- Job: turn a torso by 120° anticlockwise, seen from above, as two rollers go down 25 mm, and back as they rise. Two of the part are used, the second upside down on the first, and together they fill 45 mm of height.
- Datum: the upright axis, at the lower part's foot.
- Rollers: 10 mm across, opposite each other, bearing from 15.3 to 20.6 mm radius. Their middles go from 35 to 10 mm height.
- Fixed tube inside: 30 mm, on which the torso turns. The foot runs on a 35 mm ring.
- Torso: an opening of 42.8 mm, with two opposite recesses 3 mm high at each end of the pair. They reach 28.1 mm from the axis, 12.1 mm to one side of the torso's seam and 1.9 mm to the other.
- Loads: 50 N down in play, 300 N in abuse, 11 N m for an instant in braking.
- Greased once. 400,000 a year.

A closed helical track cannot be pulled from a simple tool. Split between two parts, each carries only ramps that face away from its foot, and these leave the mould along the axis as true helicoids. The roller then bears along a full line. Acetal is chosen for sliding.

25 mm in 120° is a lead of 75 mm, or 34° at 18 mm radius, steep enough to drive both ways. The ramps leave a 10.3 mm track for the 10 mm rollers and run on past both ends of the travel.

Each ramp is 2.8 mm thick at its rim, measured upright, or 2.4 mm square to its face, and stands on a 1.8 mm wall with 1.2 mm gussets every 22°. The bore is 30.4 mm at the foot, so it is also the waist's bearing.

Two ears, 3 mm thick and reaching 28 mm, fill the recesses and take the torque. Each also ties one ramp's upright end to the low end of the next, with a 2 mm radius at the root.

CAD program (build123d, mm):

```python
"""Cam. Its bore is a bearing of the waist, and its foot the thrust face. It is greased once, and still runs when dry."""

import math
from build123d import *

WALL = 1.8
DRAFT, RIB_DRAFT, POST_DRAFT = 2.0, 0.5, 0.7  # degrees
THIN_RIB = 1.2
LEAD_IN = 0.3
STROKE, SWING = 25, 120  # a lead of 75 mm
PIN_Z = 35  # above the torso's underside, at rest
RISE, TRACK_Z = STROKE / math.radians(SWING), PIN_Z - STROKE / 2  # per radian; the track's middle
CAM_H = 2 * TRACK_Z
BEARING_D = 30.4
CAM_D = 41.2
TRACK_W = 10.3
RAMP_T = 2.8
TOOTH_H = 32.8
TOOTH_END_T = 2.2
TOOTH_ROOT_R = 2
TOOTH_PLAY = 0.1
GUSSETS = range(-42, 69, 22)  # degrees from the track's middle; the last stands under the roller at rest
EAR_X = 28
EAR_H = 3
EAR_LONG = 12
EAR_SHORT = 1.8
SLEEVE_D = 30
UP = (Align.CENTER, Align.CENTER, Align.MIN)


def lean(depth, angle=DRAFT):
    """What a drafted face gains over a depth."""
    return depth * math.tan(math.radians(angle))


def ramp_z(radius):
    """The height of the running face at the track's middle: half a track under the helix of that radius."""
    return TRACK_Z - TRACK_W / 2 * math.hypot(1, RISE / radius)


def wound(section):
    """A section in a plane through the axis, carried along the helix through a little over the front half turn."""
    start, run = -92, 184
    place = Pos(0, 0, RISE * math.radians(start)) * Rot(0, 0, start - 90)
    with BuildPart() as p:
        with BuildLine():
            Helix(2 * math.pi * RISE, RISE * math.radians(run), CAM_D / 2)
        sweep(Plane.XZ * section, is_frenet=True)
    return place * p.part


def under_ramp(inner, outer):
    """All that lies lower than two thirds down the ramp's thickness at its rim, between two radii."""
    with BuildSketch() as s:
        with Locations((inner, ramp_z(CAM_D / 2) - 2 * RAMP_T / 3)):
            Rectangle(outer - inner, CAM_H, align=(Align.MIN, Align.MAX))
    return wound(s.sketch)


def ears(play=0.0):
    """The plan of a cam's two ears, whose ends are drafted from the torso's seam."""
    with BuildSketch() as s:
        with PolarLocations(0, 2):
            Polygon((-SLEEVE_D / 3, -EAR_LONG - play), (lean(EAR_LONG) - EAR_X - play, -EAR_LONG - play), (-EAR_X - play, 0),
                    (lean(EAR_SHORT) - EAR_X - play, EAR_SHORT + play), (-SLEEVE_D / 3, EAR_SHORT + play), align=None)
    return s.sketch


TOOTH_END = Plane(origin=(0, -TOOTH_PLAY, TRACK_Z), x_dir=(1, 0, 0), z_dir=(0, -1, -lean(1, RIB_DRAFT)))


def cam_tooth():
    """A true helical ramp on a wall and gussets. Its upright end meets the other cam's, which passes the braking torque down."""
    inner, outer = BEARING_D / 2 - 1, CAM_D / 2
    with BuildSketch() as section:
        with BuildLine():
            face = ThreePointArc(*[(r, ramp_z(r)) for r in (inner, (inner + outer) / 2, outer)])
            Polyline(face @ 1, (outer, ramp_z(outer) - RAMP_T), (inner, ramp_z(outer) - RAMP_T - LEAD_IN), face @ 0)
        make_face()
    with BuildPart() as p:
        Cone(BEARING_D / 2 + WALL, BEARING_D / 2 + WALL + lean(CAM_H, POST_DRAFT), CAM_H, align=UP)
        for angle in GUSSETS:
            with BuildSketch():
                with Locations(Rot(0, 0, angle - 90) * Pos(outer - 2 * LEAD_IN, 0)):
                    Rectangle(outer - inner, THIN_RIB, align=(Align.MAX, Align.CENTER))
            extrude(amount=CAM_H, taper=-RIB_DRAFT)
        # Over the ear, the ramp's low end is filled down to it
        with BuildSketch():
            Circle(outer - 2 * LEAD_IN)
            add(ears(), mode=Mode.INTERSECT)
            split(bisect_by=Plane.YZ, keep=Keep.BOTTOM)
        extrude(amount=2 * EAR_H)
        add(under_ramp(inner - 1, outer + 1), mode=Mode.INTERSECT)
        add(wound(section.sketch))
        split(bisect_by=TOOTH_END.offset(TOOTH_END_T / 2))
        with BuildSketch(TOOTH_END):
            Polygon((inner, -TRACK_Z - 1), (outer + TOOTH_PLAY + lean(CAM_H, RIB_DRAFT), -TRACK_Z - 1), (outer + TOOTH_PLAY, TRACK_Z), (inner, TRACK_Z), align=None)
        extrude(amount=TOOTH_END_T)
        Box(2 * CAM_D, 2 * CAM_D, TOOTH_H, align=UP, mode=Mode.INTERSECT)
    return p.part


land = BEARING_D / 2
with BuildPart() as p:
    extrude(ears(), EAR_H)
    with PolarLocations(0, 2):
        add(cam_tooth())
    # Each ear ties one tooth's upright end to the low end of the next ramp
    roots = p.edges().filter_by(Axis.X).filter_by_position(Axis.Z, EAR_H - 0.01, EAR_H + 0.01)
    fillet(roots.filter_by_position(Axis.Y, -LEAD_IN, LEAD_IN), TOOTH_ROOT_R)
    with BuildSketch(Plane.XZ):
        Polygon((0, 0), (land + LEAD_IN, 0), (land, LEAD_IN), (land + lean(CAM_H, POST_DRAFT), CAM_H), (0, CAM_H), align=None)
    revolve(axis=Axis.Z, mode=Mode.SUBTRACT)

result = p.part
```
